- Lets titrant up into a burette's piston pump and shuts when the piston comes down.
- Datum: underside of the block above, on the valve's axis; upward positive.
- Block: port M10 × 1, 13 mm deep, with a flat floor 9 mm across. A 3 mm passage leaves the floor, its axis 1.1 mm to the side of the valve's.
- Seal against that floor: O-ring 6.5 × 1 mm.
- Closing body: a loose 4 mm glass ball that falls shut by its weight and lifts 1.5 mm, to the port's floor.
- Filling tube: 5 mm bore, FEP, pushed on from below up to −7 mm.
- A rim round the port hangs to −1.2 mm, 6.1 mm from the axis at its nearest. A common socket spanner must still reach the valve.
- Flow 10 mL in 15 s; an estimated 4.2 bar if the pump stalls.
- Acids and alkalis up to 1 mol/L, ethanol, 10 to 30 °C.
- 2,000 a year.

No spring closes this valve, so the ball needs a clean round edge and free room. The piece is turned from PTFE rod, which bears all the liquids, and its hexagon is milled.

- **Seat.** A 3 mm hole breaks into the cone of a 5 mm drilling. Its edge carries the ball, with 0.42 MPa × 7.07 mm² = 3 N at stall.
- **Flow.** The ring between a 4 mm ball and a 5 mm chamber is 7.07 mm², the same as the hole. The way past the ball's sides is therefore no tighter than the hole. The ball has 0.5 mm of play to each side, so at the top of its lift it stays at least 0.6 mm off the axis of the block's passage and can't seat there and shut it.
- **Seal.** The end face lands on the port's floor. A step 0.8 mm high beside it squeezes the 1 mm O-ring by a fifth.
- **Hexagon.** It is 10 mm across flats and starts at −2 mm. That is 0.8 mm below the rim, so a socket wider than the rim allows can still go on.
- **Nipple.** It is 5.3 mm across for 9 mm and stretches the tube by 0.3 mm. A tapered 2 mm end starts it.

The part in OpenSCAD (millimetres):

```openscad
// Inlet valve.

$fn = 96;

INTAKE = 3;
PORT_D = 10;
INLET_DEEP = 13;
BALL = 4;
CHAMBER = 5;
INLET_LIFT = 1.5;
BALL_RISE = sqrt(pow(BALL, 2) - pow(INTAKE, 2)) / 2;  // from a seat's edge to its ball's centre
SEAT_CONE = (CHAMBER - INTAKE) / 2 / tan(59);
// the inlet valve takes a 10 mm socket
HEX = 10;
HEX_D = 11.3;
HEX_Z = [-7, -2];
INLET_RING = [6.5, 1];
// nipple, 0.3 tight in the filling tube; hexagon, thread and O-ring step
INLET = [
    [2.2, -18], [2.65, -16], [2.65, HEX_Z[0]],
    [HEX_D / 2, HEX_Z[0]], [HEX_D / 2, HEX_Z[1]], [PORT_D / 2, HEX_Z[1]],
    [PORT_D / 2, INLET_DEEP - 2.7], [4.3, INLET_DEEP - 2], [4.3, INLET_DEEP - 0.8],
    [INLET_RING[0] / 2, INLET_DEEP - 0.8], [INLET_RING[0] / 2, INLET_DEEP]
];
INLET_SEAT = INLET_DEEP - INLET_LIFT - BALL / 2 - BALL_RISE;
eps = 0.01;

// The solid that an outline of [r, z] sweeps about z.
module revolved(points) {
    rotate_extrude() polygon(points);
}

module turned(contour) {
    revolved(concat([[0, contour[0][1]]], contour, [[0, contour[len(contour) - 1][1]]]));
}

// A hole from z = 0 down, with the drill's point.
module drilled(d, depth) {
    revolved([[0, eps], [d / 2, eps], [d / 2, -depth], [0, -depth - d / 2 / tan(59)]]);
}

module valve() {
    difference() {
        // half a facet round, so that the thread stays clear of the hexagon's flats
        rotate(180 / $fn) turned(INLET);

        translate([0, 0, HEX_Z[0] - eps])
            linear_extrude(HEX_Z[1] - HEX_Z[0] + 2 * eps)
                difference() {
                    circle(HEX_D);
                    circle(HEX / 2 / cos(30), $fn = 6);
                }

        translate([0, 0, INLET_DEEP])
            drilled(CHAMBER, INLET_DEEP - INLET_SEAT - SEAT_CONE);

        translate([0, 0, INLET[0][1] - eps])
            cylinder(d = INTAKE, h = INLET_DEEP - INLET[0][1] + 2 * eps);
    }
}

valve();
```
